Eight coils each end in a D-sub socket, and this part holds all eight under the magnet head. It is clamped on the column's axis between a 100 shoulder above, with an 83.9 spigot through it, and the 100 column below. A 4 mm dowel passes 46 behind the axis. Four coils slope down at front, back, left and right. Beyond 60 from the axis, work in the gaps between them, at 45° to those directions: up to 100 from the axis, and 35 either side of each gap's middle. Every socket mounts from above with a 39.1 x 12.5 flange, a 28.8 x 11.4 opening and M3 screws 33.3 apart. The plugs come from below and their hoods are 39.1 x 16. Once unscrewed, they are pulled by hand for service. Keep it non-magnetic. Ten a year.

A flat cross in 2 mm aluminium does the whole job. It is laser-cut, tumbled and painted, and needs no fold.

Each arm takes two sockets side on. The inner one sits 62 from the axis, so its plug's hood clears the column by 4. The outer one sits at 81, which leaves 3 between hoods and 7.6 of metal between openings. The arms end at 92 and are 50 wide, leaving over 5 mm round each socket's opening.

The inner corners need care. Where two 50 mm arms cross, the bare corner lies only 35 from the axis, inside the 84.4 hole, and the plate would fall into four pieces. A 50 mm radius there leaves about 14 of metal round the hole. A 4.5 hole passes the dowel.

The model, in CadQuery:

```python
"""Socket plate. Clamped under the head mount's shoulder; each arm holds the sockets of an upper and a lower magnet. Its arms lie on its own axes."""

import cadquery as cq

UPPER_AZIMUTHS, LOWER_AZIMUTHS = (45, 135, 225, 315), (0, 90, 180, 270)  # 0 is the front
MOUNT_SEAT_D = 84
SOCKET_ARM_W, SOCKET_ARM_END, SOCKET_ARM_ROUND, SOCKET_WAIST_R = 50, 92, 6, 50  # the socket plate's arms lie in the gaps between the lower magnets
UPPER_SOCKET_R, LOWER_SOCKET_R = 81, 62
COLUMN_D = 100
SHEET_T = 2
SHELL_A = (39.1, 33.3, 24.7, 28.8)
PORT_W = 11.4
CLEARANCE = {3: 3.4, 4: 4.5, 5: 5.5, 6: 6.6, 8: 9, 10: 11}
SOCKET_SPOTS = [(a, UPPER_SOCKET_R) for a in UPPER_AZIMUTHS] + [(a - UPPER_AZIMUTHS[0], LOWER_SOCKET_R) for a in LOWER_AZIMUTHS]
TOP_PIN_AT = (0, (COLUMN_D + MOUNT_SEAT_D) / 4)


def port_opening(shell):
    """The cut-out for a D-sub socket behind the panel, which runs into its screw holes."""
    screws = cq.Workplane("XY").slot2D(shell[1] + CLEARANCE[3], CLEARANCE[3]).extrude(SHEET_T)
    return cq.Workplane("XY").rect(shell[3], PORT_W).extrude(SHEET_T).edges("|Z").fillet(2).union(screws)


turn = -UPPER_AZIMUTHS[0]
arm = cq.Workplane("XY").rect(2 * SOCKET_ARM_END, SOCKET_ARM_W).extrude(SHEET_T).edges("|Z").fillet(SOCKET_ARM_ROUND)
waist = SOCKET_ARM_W / 2 + 1
plate = (
    arm.union(arm.rotate((0, 0, 0), (0, 0, 1), 90))
    .edges("|Z")
    .edges(cq.selectors.BoxSelector((-waist, -waist, -1), (waist, waist, SHEET_T + 1)))
    .fillet(SOCKET_WAIST_R)
)
plate = plate.cut(cq.Workplane("XY").circle(MOUNT_SEAT_D / 2 + 0.2).extrude(SHEET_T))

pin_hole = cq.Workplane("XY").center(*TOP_PIN_AT).circle(CLEARANCE[4] / 2).extrude(SHEET_T)
plate = plate.cut(pin_hole.rotate((0, 0, 0), (0, 0, 1), turn))

opening = port_opening(SHELL_A)
for azimuth, radius in SOCKET_SPOTS:
    plate = plate.cut(opening.translate((0, -radius, 0)).rotate((0, 0, 0), (0, 0, 1), azimuth + turn))

result = plate
```
